Behind the rotor stack of a stepper motor, this part fills the space up to the rear bearing and passes axial force between them. Stations are from the stack's rear face.
- Shaft journal: 17.001 to 17.010 across, through the whole length but for a relief groove, 16.4 across, that ends at station 0.8
- Rotor sheets: bore 25, magnetised end segment, at station 0
- Bearing 17 x 40 x 12 at station 5; inner ring 24.4 across; the outer ring stands still
- Fixed housing bore round it: 40
- Force: 70 N, turning with the shaft at up to 1,000 rpm
- The bearing should not become part of the magnetic circuit
- 6,000 a year

The two ends want different diameters. The sheets have a 25 mm bore, so the bush needs a disc well beyond that: 34 mm, which leaves 3 mm to the housing. At the bearing it may touch only the inner ring, so a nose of 22 mm, inside the ring's 24.4, does the pressing.

I turn it from 6061 bar and face it to 5 mm. Steel would lead flux from the end segment straight into the bearing; aluminium keeps 5 mm of non-magnetic length between them.

The disc is 2.5 mm thick, half the length. The bore is 17.05 mm, a free slide on the ground journal, with a 0.5 mm chamfer at the stack end to help it on. The load of 70 N is slight for either face.

CAD program (build123d, mm):

```python
"""Spacer bush."""

from build123d import *

CORE_Z = 21
SHEET = 0.5
STATOR_SHEETS = 300
CORE_L = STATOR_SHEETS * SHEET
CORE_END = CORE_Z + CORE_L
REGISTER_L = 2
LEAD_IN = 0.5
EDGE_BREAK = 0.3
ROTOR_Z = CORE_Z + REGISTER_L + 1
STACKS = 4
SEGMENT_SHEETS = 31
SEGMENT_L = SEGMENT_SHEETS * SHEET
MAGNET = (60, 25.2, 3.5)  # outside, bore, thickness
SPACER = (60, 25.2, 2)  # outside, bore, thickness
STACK_PITCH = 2 * SEGMENT_L + MAGNET[2] + SPACER[2]
ROTOR_END = ROTOR_Z + STACKS * STACK_PITCH - SPACER[2]
REAR_BEARING_Z = CORE_END + 2
BUSH = (34, 22, 17.05, 2.5)  # disc, nose, bore, disc thickness


def rounded_outline(corners):
    """A face from corners (x, y) or (x, y, radius)."""
    with BuildSketch(mode=Mode.PRIVATE) as outline:
        with BuildLine():
            Polyline(*[c[:2] for c in corners], close=True)
        make_face()
        for radius in sorted({c[2] for c in corners if len(c) > 2}):
            spots = [Vector(c[:2]) for c in corners if c[2:] == (radius,)]
            fillet([v for v in outline.vertices() if any((Vector(v) - p).length < 1e-4 for p in spots)], radius)
    face = outline.face()
    return face if face.normal_at().Z > 0 else -face


def revolved(points):
    """A solid of revolution about Z from corners (radius, z) or (radius, z, rounding)."""
    with BuildPart(mode=Mode.PRIVATE) as solid:
        with BuildSketch(Plane.XZ):
            add(rounded_outline(points))
        revolve(axis=Axis.Z)
    return solid.part


disc, nose, bore, length, c = BUSH[0] / 2, BUSH[1] / 2, BUSH[2] / 2, REAR_BEARING_Z - ROTOR_END, EDGE_BREAK
with BuildPart() as bush:
    add(revolved([(bore + LEAD_IN, 0), (disc, 0), (disc, BUSH[3] - c), (disc - c, BUSH[3]), (nose, BUSH[3]), (nose, length - c), (nose - c, length), (bore, length), (bore, LEAD_IN)]))

result = bush.part
```
